Bring the light of a small LED to the front of a meter. The front plate is 2 mm thick with a hole of 2.4 × 1.9 mm, corner radius 0.5. The LED sits on the hole's axis, on a circuit board whose surface is 5.85 mm behind the plate's rear face. Along the hole's long side the board has 0.25 mm of play each way in the housing and the plate 0.15 mm, so the LED can be up to 0.4 mm off the axis. It takes up no more than 1.6 mm along the hole's long side, 0.8 mm across it, and 0.8 mm in height.

A second light follows 5 mm away across the short side, with a 1 mm opaque wall midway between them. The piece goes in from behind by hand, must stay in while the plate is handled, and must not be pushed onto the LED by a finger. Temperature −20 to 55 °C. Two go into each meter: 100,000 a year.

Clear polycarbonate, moulded in a polished two-plate tool, carries the light and takes a press fit. The front end is 2.3 × 1.8 mm and stops 0.1 mm short of the plate's face. Four small ribs bring it to 2.5 × 2.0 mm, so they crush by 0.05 mm a side and hold the pipe without glue. They taper toward the front for entry.

A shoulder of 4 × 3.4 × 1.2 mm stops it against the plate's rear and clears the opaque wall by 0.3 mm. The gate is on this shoulder, away from the light's exit.

Behind the shoulder the stem runs to 0.3 mm above the board. A slot 2.6 mm wide and 1.1 mm deep lets it straddle the LED. It leaves 0.5 mm a side, of which the play takes up to 0.4 mm, and two feet 0.7 mm wide. A slot of 1.8 mm would leave only 0.1 mm a side, and a foot could come down on the LED when the plate is fitted. If someone pushes the pipe in, the two feet land on the board after 0.3 mm, and there is still 1.1 mm of height left for the LED.

The model, in OpenSCAD:

```openscad
// Light pipe.

$fn = 96;

DEPTH = 65.5;
DRAFT = 0.5;
PLAY = 0.2;
PLATE_T = 2;
PLATE_Z = DEPTH - PLATE_T;
LIGHT_W = 2.4;
LIGHT_H = 1.9;
FLANGE_T = 1.4;
LASH = 0.15;
SWITCH_H = 4.3;
CRUSH = 0.1;
FRONT_TOP = PLATE_Z - FLANGE_T - LASH - SWITCH_H;
GAP = 0.3;
eps = 0.01;

// A block of the given size on z = 0, which narrows toward its top.
module block(x, y, h, draft = DRAFT) {
    inset = 2 * h * tan(draft);
    linear_extrude(h, scale = [(x - inset) / x, (y - inset) / y])
        square([x, y], center = true);
}

// A block with rounded corners and a chamfer around its top.
module pipe_end(x, y, h, r, chamfer) {
    hull()
        for (i = [-1, 1], j = [-1, 1])
            translate([i * (x / 2 - r), j * (y / 2 - r), 0]) {
                cylinder(r = r, h = h - chamfer);
                translate([0, 0, h - chamfer])
                    cylinder(r1 = r, r2 = r - chamfer, h = chamfer);
            }
}

// A pair of ribs across the pipe, on the XZ plane.
module crush_ribs(size) {
    tip = (size + CRUSH) / 2;
    rotate([90, 0, 0])
        linear_extrude(2 * GAP, center = true)
            polygon([[-tip, 0], [tip, 0], [tip, 1], [tip - PLAY, 1.6], [PLAY - tip, 1.6], [-tip, 1]]);
}

foot = FRONT_TOP + GAP - PLATE_Z;

difference() {
    union() {
        pipe_end(LIGHT_W - CRUSH, LIGHT_H - CRUSH, PLATE_T - 0.1, 0.5, 0.2);
        crush_ribs(LIGHT_W);
        rotate([0, 0, 90]) crush_ribs(LIGHT_H);
        translate([0, 0, -1.2]) block(4, 3.4, 1.2, 0);  // shoulder
        // The stem straddles the LED, and the board stops it if it is pushed in
        translate([0, 0, -1.2])
            mirror([0, 0, 1])
                block(4, LIGHT_H, -1.2 - foot);
    }
    translate([0, 0, foot - eps]) block(2.6, 4, 1.1 + eps, 0);  // clears the LED at 0.4 off the axis
}
```
